- Joins a drone's body to the fold of one rotor arm, and lets the leads through.
- Datum: the machine's centre, measured outward along the arm.
- Two body clamps, 8 mm thick, centred at 128 and 190 mm. Their octagonal bores are 40.3 mm across flats, each shut by an M4 screw at 2.2 N m.
- An M3 locating screw comes from above at 128 mm. The arm must stop by itself where its hole lines up.
- The hinge's octagonal socket, 40.4 across flats, runs from 263 to 301 mm. It has M3 clearance holes on top and on the side of the fold's pivot (the left, looking outward), at 271 and 292 mm.
- A rubber collar grips the arm from 200 to 210 mm.
- Load: 150 N up at 814 mm.
- Inside pass two 4.5 mm leads, a 3 mm lead and a plug 15.6 x 8.1 mm.
- 1,800 a year.

Thrust bends the arm most at the outer clamp: 150 N x 620 mm = 93 N m. An octagon 40 mm across flats with a 2 mm wall has about 48,000 mm⁴, so it sees 39 MPa, which is low for 6063-T6. The wall is chosen for the clamps' squeeze rather than for bending. The flats also stop the arm from turning.

At 1,800 a year an extruded profile pays, and each arm is then only sawn to 183 mm and drilled in a jig. Two inside ribs, 6.5 mm wide, run along the top and one side. They give the M3 threads 5.5 mm of metal instead of 2, and leave ample room for the plug.

One more tapped hole at 196.75 mm takes a screw whose head meets the outer clamp's face. That is the stop, and the head ends just short of the collar.

The part in build123d (millimetres):

```python
"""Inner arm, along x with z up. Its inner end is at x = 0, 118 mm from the machine's centre; +y is the pivot's side."""

import math
from collections import namedtuple
from functools import cache
from build123d import *

HINGE_R = 322  # outer face of the hinge flange
PITCH = {3: 0.5, 4: 0.7, 5: 0.8, 6: 1}
TAP_DRILL = {3: 2.5, 4: 3.3, 5: 4.2, 6: 5}
CLAMP_RADII = (128, 190)
CLAMP_T = 8
INNER_AF, INNER_WALL, INNER_CORNER, INNER_START = 40, 2, 5, 118
INNER_RIB = (6.5, 5.5)
FLANGE_T = 21
SOCKET_AF = 45
SOCKET_SCREWS = (-30, -51)
DOWN = (0, 0, -1)


def sin(degrees):
    return math.sin(math.radians(degrees))


def cos(degrees):
    return math.cos(math.radians(degrees))


def tan(degrees):
    return math.tan(math.radians(degrees))


def turned(point, degrees):
    x, y = point
    return (x * cos(degrees) - y * sin(degrees), x * sin(degrees) + y * cos(degrees))


def point(place, *at):
    return tuple((place * Pos(*at)).position) if at else tuple(place.position)


def way(place, *direction):
    return tuple(Vector(point(place, *direction)) - place.position)


def outline(points, radius=0):
    """A face through the points (x, y) or (x, y, corner radius)."""
    face = Face(Wire.make_polygon([(p[0], p[1], 0) for p in points]))
    if face.normal_at().Z < 0:
        face = Face(Wire.make_polygon([(p[0], p[1], 0) for p in reversed(points)]))
    for size in sorted({p[2] if len(p) > 2 else radius for p in points} - {0}):
        spots = [Vector(p[0], p[1]) for p in points if (p[2] if len(p) > 2 else radius) == size]
        face = face.fillet_2d(size, [v for v in face.vertices() if any((Vector(v) - s).length < 1e-6 for s in spots)])
    return face


def octagon(flats, radius):
    return [(*turned((flats / 2 / cos(22.5), 0), 22.5 + 45 * k), radius) for k in range(8)]


def prism(face, low, high, plane=Plane.XY, mode=Mode.ADD):
    """Extrudes a face, laid on the plane, from one height to another."""
    return extrude(plane.offset(low) * face, amount=high - low, dir=plane.z_dir, mode=mode)


def rod(d, start, along, length):
    return Solid.make_cylinder(d / 2, length, Plane(origin=start, z_dir=along))


Drilling = namedtuple("Drilling", "at along d depth tap tap_depth through")


def tapped(at, along, size, depth, through=False):
    """A blind one is drilled three pitches deeper than its thread."""
    return Drilling(at, along, TAP_DRILL[size], depth if through else depth + 3 * PITCH[size], size, depth, through)


def drill(holes):
    """Cuts the holes from the part that is being built; a blind one ends in the drill's point."""
    for h in holes:
        cutters = [rod(h.d, h.at, h.along, h.depth)]
        if h.tap:
            cutters.append(rod(h.tap, h.at, h.along, h.tap_depth))
        if not h.through:
            cutters.append(Solid.make_cone(h.d / 2, 0, h.d / 2 / tan(59), Plane(origin=Vector(h.at) + Vector(h.along) * h.depth, z_dir=h.along)))
        for cutter in cutters:
            add(cutter, mode=Mode.SUBTRACT)


INNER_L = HINGE_R - FLANGE_T - INNER_START
SOCKET_SEATS = [Pos(x, 0, 0) * Rot(turn, 0, 0) * Pos(0, 0, SOCKET_AF / 2) for turn in (0, -90) for x in SOCKET_SCREWS]  # two on top, two beside the pivot
ARM_STOP = CLAMP_RADII[1] + CLAMP_T / 2 + 2.75
INNER_HOLES = [*[tapped((r - INNER_START, 0, INNER_AF / 2), DOWN, 3, INNER_RIB[1] + 1.5, True) for r in (CLAMP_RADII[0], ARM_STOP)],
               *[tapped(point(Pos(HINGE_R - INNER_START, 0, 0) * s, 0, 0, (INNER_AF - SOCKET_AF) / 2), way(s, *DOWN), 3, INNER_RIB[1] + 1.5, True) for s in SOCKET_SEATS]]


def inner_section():
    wide, deep = INNER_RIB
    with BuildSketch() as section:
        add(outline(octagon(INNER_AF, INNER_CORNER)))
        add(outline(octagon(INNER_AF - 2 * INNER_WALL, INNER_CORNER - INNER_WALL)), mode=Mode.SUBTRACT)
        with PolarLocations(INNER_AF / 2 - deep / 2, 2, angular_range=180):
            RectangleRounded(deep, wide, 1)
    return section.sketch.face()


@cache
def make_inner_arm():
    with BuildPart() as arm:
        prism(inner_section(), 0, INNER_L, Plane.YZ)
        drill(INNER_HOLES)
    return arm.part


result = make_inner_arm()
```
